Between a 60 mm servo and the bearing housing of a ball screw goes a part that holds the motor in line with the screw. The motor has a 50 mm pilot, 3 mm high, four M4 screws on a 70 mm circle at 45°, and an 11 mm shaft 30 mm long. The housing offers a 28 mm bore, 5 mm deep, and M4 threads at ±25 mm across, 8 mm below and 16 mm above the axis. Inside it, a coupling starts 4 mm behind the face and takes at most 16.5 mm of shaft. Peak torque is 1.9 N m, the motor weighs 0.9 kg, and 12 sets are built each year.

- **Thickness:** with 10 mm, 30 - 10 - 4 = 16 mm of shaft enters the coupling. At 9 mm the shaft would meet the 16.5 mm limit.
- **Centring:** a 27.96 mm spigot, 2 mm high, enters the housing, and a 50 mm seat, 3.5 mm deep, takes the motor's pilot. The seat is bored first, then the spigot is milled with the part held on its finished sides. The coupling takes up the few hundredths left.
- **Screws:** the heads of the housing's lower two screws lie partly under the pilot. All four heads are sunk 7.2 mm, so they end 3.2 mm down and clear the 3 mm pilot. That leaves 2.8 mm of metal under them. The torque puts under 20 N on each. Their own clamping loads that metal far more: tightened to 2 N m, a screw pulls with about 2.5 kN, or 110 MPa under its head. 6061-T6 yields at about 270 MPa, so this is enough.
- **Motor threads:** M4, tapped right through.
- **Form:** a 60 mm square like the motor, with a 22 mm bore round the shaft. It is milled from 6061 and anodised.

The model, in build123d:

```python
"""Y flange."""

import math
from functools import cache
from itertools import product as combinations
from types import SimpleNamespace as Sizes
from build123d import *

METRIC = {
    2.5: Sizes(pitch=0.45, core=2.05, clear=2.9, bore=5, head=4.5, key=2),
    3: Sizes(pitch=0.5, core=2.5, clear=3.4, bore=6.5, head=5.5, key=2.5),
    4: Sizes(pitch=0.7, core=3.3, clear=4.5, bore=8, head=7, key=3),
    5: Sizes(pitch=0.8, core=4.2, clear=5.5, bore=9.5, head=8.5, key=4),
    6: Sizes(pitch=1, core=5, clear=6.6, bore=11, head=10, key=5),
    8: Sizes(pitch=1.25, core=6.8, clear=9, bore=14, head=13, key=6),
}
lead_in = 0.5  # chamfer of seats
sheet_t = 2
dowel_grip = 0.02
diamond_play, diamond_land, diamond_angle = 0.04, 0.2, 30  # a diamond pin's head: under its hole, its lands by diameter, and its flats
nip = 0.1  # by which a fixed pair of bearings stands out for its retainer to clamp
overrun = 1  # from the end of an axis's range to where its limit sensor trips
base_height = 415
post_h = 200
bed_t = 15
bed_top = post_h + bed_t
KK60 = Sizes(
    w=60, inner=40, h=28, floor=8, tracks=(14, 23), axis=23, floor_y=14, floor_screw=(5, 12),
    screw_d=12, stub=6, bearing=(8, 22, 7), nut=(1, 12, 5.5), tail=(6, 15, 5), clip=(5, 11),
    slider_l=66, slider_top=33, slider_holes=(15, 13), slider_screw=(5, 10),
    table_l=70, table_w=86, top=50, slot_w=66, slot_z=41.5, wing_y=38, wing_xs=(20, 29), wing_screw=5, dowel=4,
    cover_w=63, cover_z=44, cover_lap=15, cover_holes=(-9, 15, 12.5),
    housing_l=57, housing_z=1, boss=18, window=42, window_z=9.5, recess_z=34, access=7.5,
    end_t=10, end_step=4, end_y=25, end_zs=(7, 23), end_screw=4, flange_t=10, flange_zs=(15, 39),
    retainer=(37, 26, 4), retainer_y=15, buffer=(23, 4),
    sensor_z=12, flag_zs=(37, 45), flag_l=30,
)
housing_foot = 7
spigot_d, spigot_h, flange_bore = 28, 2, 22
coupling_gap = 4
flag_x = -10
flag_t = 1
sensor_ear = (7, 3)
sensor_ear_t = 2.5
SERVO60 = Sizes(w=60, length=89, cap=(54, 25), pilot=(50, 3), circle=70, screw=4, ears=(45, 135, 225, 315), ear_t=7, shaft=(11, 30),
                room=52, rotor=29, bearing=(30, 8), brake=0, heads=(32, 122, 212, 302),
                pads={"Lead plug": (46, 0, 19, 26, 33, 0), "Encoder plug": (76, 0, 22, 26, 32, 0)})
y_screw_x, y_channel_y, bridge_y = -169, -138, 205
y_range = (-238, 112)
UP = (0, 0, 1)
DOWN = (0, 0, -1)
RIGHT = (1, 0, 0)
LEFT = (-1, 0, 0)
FRONT = (0, 1, 0)
BASE = Pos(0, 0, base_height)


def place(x, y, z, x_dir=RIGHT, z_dir=UP):
    return BASE * Location(Plane((x, y, z), x_dir, z_dir))


def grid(*axes):
    """Every point with one of the given values on each axis."""
    return list(combinations(*(a if isinstance(a, (tuple, list)) else (a,) for a in axes)))


def both(half, middle=0):
    return (middle - half, middle + half)


def polar(r, angle):
    return (r * math.cos(math.radians(angle)), r * math.sin(math.radians(angle)))


def profile(*corners, mode=Mode.ADD):
    """A closed outline in the open sketch. A third number rounds its corner, or bevels it if negative."""
    face = Face(Wire.make_polygon([c[:2] for c in corners]))
    for u, v, *r in corners:
        if r and r[0]:
            corner = face.vertices().sort_by_distance((u, v, 0))[:1]
            face = face.fillet_2d(r[0], corner) if r[0] > 0 else face.chamfer_2d(-r[0], -r[0], corner)
    add(face, mode=mode)


def span(u0, u1, v0, v1, r=0, mode=Mode.ADD):
    profile((u0, v0, r), (u1, v0, r), (u1, v1, r), (u0, v1, r), mode=mode)


def spun(*corners):
    """The solid that an outline of (radius, z) sweeps about z."""
    return Solid.revolve(Face(Wire.make_polygon([(r, 0, z) for r, z in corners])), 360, Axis.Z)


def facing(way, *points):
    return [Location(Plane(p, z_dir=way)) for p in points]


def sink(places, *corners):
    """A hole of the given (radius, depth) outline at each place, cut along its -z."""
    cutter = spun((0, 0), *((r, -depth) for r, depth in corners), *([(0, -corners[-1][1])] if corners[-1][0] else []))
    add([spot * cutter for spot in places], mode=Mode.SUBTRACT)


def drill(places, d, depth):
    sink(places, (d / 2, 0), (d / 2, depth))


def seat(places, d, depth, edge=lead_in):
    """A bored or reamed seat with its lead-in."""
    sink(places, (d / 2 + edge, 0), (d / 2, edge), (d / 2, depth))


def thread(places, size, depth):
    """A blind thread, with the tap drill's run-out and point under it."""
    core, floor = METRIC[size].core / 2, depth + 2 * METRIC[size].pitch
    sink(places, (size / 2, 0), (size / 2, depth), (core, depth), (core, floor), (0, floor + 0.36 * core))


def way_of(frame, way):
    return [round(v, 6) for v in (Location((0, 0, 0), frame.orientation) * Pos(way)).position]


class Fasteners:
    """A set of like fasteners that look along `way`; their copies are numbered in the order of the sets."""

    sets = []

    def __init__(self, piece, way, points, frame):
        first = sum(len(s.spots) for s in self.sets if s.piece == piece)
        self.piece, self.way = piece, way_of(frame, way)
        self.spots = [frame * spot for spot in facing(way, *points)]
        self.copies = [f"{piece}-{first + k + 1}" for k in range(len(points))]
        self.sets.append(self)

    def within(self, frame, depth=0):
        return [frame.inverse() * spot * Pos(0, 0, -depth) for spot in self.spots]


class Screws(Fasteners):
    """The points lie on the outer face. The screws pass `grip` before their thread, and their heads lie `sunk` under that face."""

    def __init__(self, size, length, way, points, grip, sunk=0, head="Cap", frame=BASE):
        super().__init__(f"{head} screw M{size}x{length}", way, points, frame)
        self.size, self.length, self.grip, self.sunk, self.head = size, length, grip, sunk, head
        self.depth = math.ceil(2 * (length + sunk - grip + 1.5 * METRIC[size].pitch)) / 2

    def clear(self, frame):
        m, spots = METRIC[self.size], self.within(frame)
        if self.head == "Flat":
            sink(spots, (1.12 * self.size, 0), (m.clear / 2, 1.12 * self.size - m.clear / 2), (m.clear / 2, self.grip))
        elif self.sunk:
            sink(spots, (m.bore / 2, 0), (m.bore / 2, self.sunk), (m.clear / 2, self.sunk), (m.clear / 2, self.grip))
        else:
            drill(spots, m.clear, self.grip)

    def tap(self, frame, through=0):
        spots = self.within(frame, self.grip)
        drill(spots, self.size, through) if through else thread(spots, self.size, self.depth)

    def threads(self, frame, through=0):
        ends = zip(self.within(frame, self.grip), self.within(frame, self.grip + (through or self.depth)))
        return [{"male": False, "d": self.size, "pitch": METRIC[self.size].pitch, "from": list(a.position), "to": list(b.position)} for a, b in ends]

    def solid(self):
        return make_screw(self.head, self.size, self.length)

    def step(self):
        return {"put": self.copies, "from": self.way, "travel": self.length + self.sunk + 2}


class Dowels(Fasteners):
    """ISO 2338 pins. The points lie on the face that they stand out of, and they are pressed `sunk` deep.
    With `wall`, they are driven from behind through a wall so thick."""

    kind = "Dowel"

    def __init__(self, d, length, way, points, sunk, frame=BASE, wall=0):
        super().__init__(f"{self.kind} {d}x{length}", way, points, frame)
        self.d, self.length, self.sunk, self.wall = d, length, sunk, wall

    def ream(self, frame, through=0, mate=False):
        """The holes of the piece that holds the pins, or of its mate."""
        behind = 0 if mate else self.wall
        spots, through = [spot * Rot(180 * bool(mate or behind), 0, 0) for spot in self.within(frame, behind)], through or behind
        r, depth = (self.d / 2, self.length - self.sunk + 0.5) if mate else ((self.d - dowel_grip) / 2, self.sunk + 0.5)
        pilot = self.d / 2 - 0.1
        end = [(r, through)] if through else [(r, depth), (pilot, depth), (pilot, depth + 1), (0, depth + 1 + 0.36 * pilot)]
        sink(spots, (r + 0.3, 0), (r, 0.3), *end)

    def solid(self):
        return make_dowel(self.d, self.length)

    def step(self):
        if self.wall:
            return {"put": self.copies, "from": [0 - v for v in self.way], "travel": self.wall + self.length - self.sunk + 2}
        return {"put": self.copies, "from": self.way, "travel": self.sunk + 2}


class DiamondPin(Dowels):
    """Its lands lie square to the line to its `partner`: it stops the mate turning about that dowel, and leaves their distance free."""

    kind = "Diamond pin"

    def __init__(self, d, length, way, point, partner, sunk, frame=BASE, wall=0):
        super().__init__(d, length, way, [point], sunk, frame, wall)
        self.spots = [frame * Location(Plane(point, Vector(partner) - Vector(point), way))]

    def solid(self):
        return make_diamond_pin(self.d, self.length)


class PinPair(list):
    """A dowel at the first point and a diamond pin at the second, in like holes."""

    def __init__(self, d, length, way, points, sunk, **more):
        first, second = points
        super().__init__([Dowels(d, length, way, [first], sunk, **more), DiamondPin(d, length, way, second, first, sunk, **more)])

    def ream(self, frame, through=0, mate=False):
        for pin in self:
            pin.ream(frame, through, mate)


class Module:
    """One screw module in its place, with its own screws. `number` counts the modules of one size."""

    def __init__(self, name, k, number, frame, length, lead, at, travel, floor_xs, sensor_xs, servo):
        self.name, self.k, self.number, self.frame, self.length, self.lead = name, k, number, frame, length, lead
        self.at, self.sensor_xs, self.servo = at, sensor_xs, servo
        self.along, self.back, self.side, self.up = (way_of(frame, w) for w in (RIGHT, LEFT, FRONT, UP))
        self.face = -k.housing_l - k.flange_t
        self.table = frame * Pos(at, 0, 0)
        self.flag = self.table * Pos(flag_x, k.table_w / 2, k.flag_zs[1])
        self.blade = (sensor_xs[0] - at - min(travel) + overrun - flag_x, sensor_xs[-1] - at - max(travel) - overrun - flag_x)
        self.flange, self.motor = self.on_axis(-k.housing_l), self.on_axis(self.face)
        self.end_block, self.retainer = frame * Pos(length, 0, 0), self.on_axis(nip)
        self.bearings = [self.on_axis(nip - k.bearing[2] * n) for n in (2, 1)]
        self.collar, self.nut = self.on_axis(-k.boss - 0.5), self.on_axis(-k.boss - 0.5 - k.nut[2])
        self.coupling = self.on_axis(coupling_gap - k.housing_l)
        self.plugs = {plug: self.motor * Pos(x, top, -z) * Rot(0, turn, 0) for plug, (z, x, _, _, top, turn) in servo.pads.items()}
        self.tail, self.clip = self.on_axis(length + k.end_t - k.tail[2] - lead_in), self.on_axis(length + k.end_t)
        self.buffers = [self.on_axis(nip + k.retainer[2]), self.on_axis(length - k.buffer[1])]
        self.sensor_y = k.table_w / 2 - 7
        self.sensors = [frame * Pos(x, self.sensor_y, k.sensor_z) for x in sensor_xs]

        e, (cover_x, cover_y, end_cover_y) = k.end_screw, k.cover_holes
        self.floor_screws = Screws(*k.floor_screw, UP, grid(floor_xs, both(k.floor_y), k.floor), k.floor, k.floor_screw[0] + 0.2, frame=frame)
        self.housing_screws = Screws(e, 4 * e, LEFT, grid(-housing_foot, both(k.end_y), k.end_zs), housing_foot, frame=frame)
        self.end_screws = Screws(e, 4 + 2 * e, RIGHT, grid(length + k.end_t - k.end_step, both(k.end_y), k.end_zs), k.end_t - k.end_step, frame=frame)
        between = sum(k.end_zs) / 2  # two pins at each end put the bearings on the nut's line
        self.housing_dowels = PinPair(3, 10, RIGHT, grid(0, both(k.end_y), between), 5, frame=frame)
        self.end_dowels = PinPair(3, 10, LEFT, grid(length, both(k.end_y), between), 5, frame=frame, wall=k.end_t - k.end_step)
        self.retainer_screws = Screws(3, 10, RIGHT, grid(nip + k.retainer[2], both(k.retainer_y), k.axis), nip + k.retainer[2], head="Button", frame=frame)
        under = servo.pilot[1] if servo.pilot[0] > 2 * k.end_y - 8 else 0  # the larger pilot lies over the heads
        self.flange_screws = Screws(e, 10 if under else 12, LEFT, grid(self.face, both(k.end_y), k.flange_zs), k.flange_t, e + 0.2 + under, frame=frame)
        ears = [(*polar(servo.circle / 2, a), -servo.ear_t) for a in servo.ears]
        self.motor_screws = Screws(servo.screw, 4 * servo.screw - 4, DOWN, ears, servo.ear_t, frame=self.motor)
        self.table_screws = self.slider_screws(at)
        self.dowels = PinPair(k.dowel, 4 + 2 * k.dowel, UP, grid(at, both(k.wing_y), k.top), 6, frame=frame)
        self.flag_screws = Screws(3, 5, FRONT, grid(at + flag_x, k.table_w / 2 + flag_t, k.flag_zs), flag_t, head="Button", frame=frame)
        ears = [(x + sensor_ear[0], self.sensor_y + sensor_ear_t, k.sensor_z + sensor_ear[1]) for x in sensor_xs]
        self.sensor_screws = Screws(2.5, 5, FRONT, ears, sensor_ear_t, frame=frame)
        top = k.cover_z + sheet_t
        holes = grid(cover_x, both(cover_y), top) + grid(length + k.end_t / 2, both(end_cover_y), top)
        self.cover_screws = Screws(3, 6, UP, holes, sheet_t, head="Button", frame=frame)

    def on_axis(self, x):
        """A place on the screw's axis whose z runs along the screw and whose y is the module's up."""
        return self.frame * Location(Plane((x, 0, self.k.axis), FRONT, RIGHT))

    def slider_screws(self, at):
        k = self.k
        holes = grid(both(k.slider_holes[0], at), both(k.slider_holes[1]), k.slot_z)
        return Screws(*k.slider_screw, UP, holes, k.slot_z - k.slider_top, k.slider_screw[0] + 0.5, frame=self.frame)

    def shared(self, piece, count=1):
        """The names of this module's copies of a piece that all modules of its size use."""
        return [f"{piece} {self.k.w}-{count * (self.number - 1) + n + 1}" for n in range(count)]

    def own(self, *pieces):
        return [f"{self.name} {piece}-1" for piece in pieces]


Y = Module("Y", KK60, 1, place(y_screw_x, y_channel_y, bed_top, FRONT), 500, 10, bridge_y - y_channel_y, y_range,
           (40, 165, 290, 415), (46, 350, 450), SERVO60)


def motor_flange(m, z0, z1):
    """Centres the servo's pilot on the housing's bore. z0 and z1 count from the screw's axis."""
    k, (pilot, pilot_h) = m.k, m.servo.pilot
    with BuildPart() as p:
        with BuildSketch():
            span(*both(k.w / 2), z0, z1, -2)
        extrude(amount=-k.flange_t)
        with BuildSketch():
            Circle(spigot_d / 2 - 0.02)
        extrude(amount=spigot_h)
        chamfer(p.edges().group_by(Axis.Z)[-1], 0.3)
        seat(facing(DOWN, (0, 0, -k.flange_t)), pilot, pilot_h + 0.5)
        drill(facing(DOWN, (0, 0, -k.flange_t)), flange_bore, k.flange_t + spigot_h)
        m.flange_screws.clear(m.flange)
        m.motor_screws.tap(m.flange, k.flange_t)
    return p.part


def hexagon(across, z0, z1, mode=Mode.ADD):
    with BuildSketch(Plane.XY.offset(z0)) as s:
        RegularPolygon(across / 2, 6, major_radius=False)
    extrude(s.sketch, amount=z1 - z0, mode=mode)


def turned(*corners, mode=Mode.ADD):
    add(spun(*corners), mode=mode)


@cache
def make_screw(head, size, length):
    m, r = METRIC[size], size / 2
    crown, key = {
        "Cap": ([(r, 0), (m.head / 2, 0), (m.head / 2, 0.9 * size), (m.head / 2 - 0.1 * size, size)], m.key),
        "Button": ([(r, 0), (0.95 * size, 0), (0.95 * size, 0.1 * size), (0.75 * size, 0.38 * size), (0.45 * size, 0.55 * size)], 0.62 * size),
        "Flat": ([(r, -0.62 * size), (1.12 * size, 0)], 0.62 * size),
    }[head]
    top = crown[-1][1]
    with BuildPart() as p:
        turned((0, -length), (r - 0.35, -length), (r, 0.35 - length), *crown, (0, top))
        hexagon(key, top - 0.42 * size, top, Mode.SUBTRACT)
    return p.part


@cache
def make_dowel(d, length):
    with BuildPart() as p:
        turned((0, 0), (d / 2 - 0.4, 0), (d / 2, 0.4), (d / 2, length - 0.4), (d / 2 - 0.4, length), (0, length))
    return p.part


@cache
def make_diamond_pin(d, length):
    """Half of it is a round shank. Four flats cut the other half back to a land at +y and one at -y"""
    r, shank, land, tip = (d - diamond_play) / 2, length / 2, diamond_land * d / 2, 0.2 * d
    crest = math.sqrt(r**2 - land**2)
    waist = land + crest * math.tan(math.radians(diamond_angle))
    with BuildPart() as p:
        turned((0, 0), (d / 2 - 0.4, 0), (d / 2, 0.4), (d / 2, shank), (r, shank), (r, length - tip), (r - tip, length), (0, length))
        with BuildSketch(Plane.XY.offset(shank)):
            for side in (1, -1):
                profile((side * land, crest), (side * waist, 0), (side * land, -crest), (side * d, -crest), (side * d, crest))
        extrude(amount=length - shank, mode=Mode.SUBTRACT)
    return p.part


result = motor_flange(Y, *both(SERVO60.w / 2))
```
